A wiring harness runs through each hollow arm of a spray drone and has to be anchored near both ends, where water and spray must also be kept from running along the tube. The tube's bore is 29.95 mm. The harness is 10 mm round, a braided sleeve over two 4.4 mm wires and a 2 mm lead, and its axis lies 7 mm below the tube's. A cable tie on the harness bears against one face of the anchor with a steady pull of up to 20 N. At the arm's outer end a 3 mm bolt across the tube backs the other face; at the root nothing does. The piece must push in by hand and come out again for a harness change. It sees damp, crop chemicals and summer heat; 3600 are needed a year.

Grip and seal can both come from squeezed rubber, with no separate fastener. EPDM stands weather and water well, and a flat disc with one hole is quickly die-cut from 8 mm sheet. Oils and the solvents in some crop chemicals swell it, so a bung that has gone soft or swollen is to be changed.

The disc is 31.55 mm across, 1.6 mm over the bore, so it is squeezed about 5% and holds by friction. The harness hole is 9.6 mm, 0.4 mm tight, and sits 7 mm off centre to match the harness. That leaves 4.0 mm of rubber at the thinnest place.

The disc seals only round the outside of the harness. Over half of the sleeve's section is braid and air, and water would run through there. So before the harness goes in, neutral-cure silicone sealant is worked through the braid and between the leads over at least the 8 mm where each bung sits, and smoothed to 10 mm round, which keeps the hole's 0.4 mm grip. It cures before it meets the bung, so that it doesn't stick to the rubber and the harness still comes out. A new harness is filled in the same way.

The 8 mm thickness gives the disc a long enough seat to resist tipping when the tie pulls off centre. At the arm's root only friction holds it; whether that bears 20 N in a wet tube is to be tested.

CAD program (FreeCAD, mm):

```python
"""Harness bung. One at each end of the arm anchors the harness, by a tie behind it, and keeps out what runs along the tube.
Here z runs along the tube and y points up, so HARNESS_Z, a height in the arm, is laid off along y."""

import FreeCAD as App
import Part
from FreeCAD import Vector

INCH = 25.4
ARM_D, ARM_WALL = 1.25 * INCH, 0.9
HARNESS_D = 10  # where a bung sits, the sleeve is filled with sealant and smoothed to this size
HARNESS_Z = -7
BUNG_T, BUNG_SQUEEZE, BUNG_GRIP = 8, 1.6, 0.4  # its thickness, and how tight it is in the tube and on the harness
BUNG_D, BUNG_BORE = ARM_D - 2 * ARM_WALL + BUNG_SQUEEZE, HARNESS_D - BUNG_GRIP

bung = Part.makeCylinder(BUNG_D / 2, BUNG_T)
bore = Part.makeCylinder(BUNG_BORE / 2, BUNG_T, Vector(0, HARNESS_Z, 0))

result = bung.cut(bore)
Part.show(result)
```
